Children need a clip that secures three plastic pins on their robot and comes off again, many times over, by finger force: under 15 N.

Every pin has a groove 4.4 mm in diameter, and the clip bears on a shoulder of 6 mm or more. One pin also has a flat along it, 2.1 mm from its axis. The other two are crosses all along, groove and shoulder too, with arms 2.7 mm wide that lie along and across the clip's way in; their shoulder measures 6.4 mm. Beside the part that it secures, the groove leaves 3.3 mm for the clip on one pin and 3.5 mm on the other two. The clip goes on from the side and must stop by itself with the pin in its seat. Along the pin it has to hold about 40 N. On two of the pins a rib stands 8 mm from the pin's axis, parallel to the way in.

That makes 900 a year. Small hands must be able to grip it, and it should not break when pushed on crookedly.

A hairpin does this in one piece: two legs spread over the groove and close behind it. It is printed flat and solid in PETG, so that the legs bend along the layers.

The thickness of 3 mm leaves 0.3 mm of play in the tightest groove. The seat is 4.4 mm, like the groove, and the mouth 3.5 mm, so each leg moves out 0.45 mm. With legs 3.8 mm wide that flex over about 15 mm, the strain is 1.5 x 3.8 x 0.45 / 15² = 1.1 %, which PETG can repeat. I expect about 8 N on and off, to be tried.

Behind the seat the slit is only 1.6 mm wide, so the pin can't go further. A flared nose guides it in. The clip is 9.2 mm wide, which clears the rib, and 22.2 mm long with a solid back to grip. Mouth, slit and the pin's flat leave about 6 mm² of bearing on a 6 mm shoulder, so 40 N presses with 40 / 6 = 7 MPa. On the two crosses the clip bears on two whole arms and the edges of a third, about 7 mm², so the pressure is no higher there.

CAD program (FreeCAD, mm):

```python
"""Lock."""

import math

import FreeCAD as App
import Part
from FreeCAD import Vector

GROOVE_D = 4.4
LOCK_T, LOCK_HALF, LOCK_LEG, LOCK_BACK = 3, 4.6, 14, 4
LOCK_CATCH, LOCK_SLIT = 0.45, 1.6                          # about 8 N on and off


def outline(*corners):
    """A closed outline through (x, y) or (x, y, corner radius)."""
    points = [Vector(c[0], c[1], 0) for c in corners]
    bends = []
    for i, (x, y, *radius) in enumerate(corners):
        point = points[i]
        if radius:
            r = radius[0]
            back = (points[i - 1] - point).normalize()
            ahead = (points[(i + 1) % len(points)] - point).normalize()
            half = back.getAngle(ahead) / 2
            inward = (back + ahead).normalize()
            start = point + back * (r / math.tan(half))
            middle = point + inward * (r / math.sin(half) - r)
            end = point + ahead * (r / math.tan(half))
            bends.append((start, middle, end))
        else:
            bends.append((point,))
    edges = []
    for bend, following in zip(bends, bends[1:] + bends[:1]):
        if len(bend) == 3:
            edges.append(Part.Arc(*bend).toShape())
        edges.append(Part.LineSegment(bend[-1], following[0]).toShape())
    return Part.Face(Part.Wire(edges))


def mirrored(*corners):
    """The corners of a half outline, and those of its other half."""
    return [*corners, *((-x, *rest) for x, *rest in reversed(corners))]


# A hairpin clip that snaps into a pin's groove; the slit behind its seat is too narrow for the pin, and stops it
seat, slit, nose = GROOVE_D / 2, LOCK_SLIT / 2, -4.2
mouth = seat - LOCK_CATCH
shape = outline(*mirrored((LOCK_HALF, LOCK_LEG + LOCK_BACK, 2.5), (LOCK_HALF, nose, 0.6), (seat + 0.4, nose), (mouth, -1.8),
                          (mouth, 0), (slit, 0), (slit, LOCK_LEG, 0.7)))
part = shape.extrude(Vector(0, 0, LOCK_T))

# The cylinder's seam is turned into the open slit, so that each side of the seat is one face
hole = Part.makeCylinder(seat, LOCK_T + 2, Vector(0, 0, -1)).rotated(Vector(0, 0, 0), Vector(0, 0, 1), 90)

result = part.cut(hole)
Part.show(result)
```
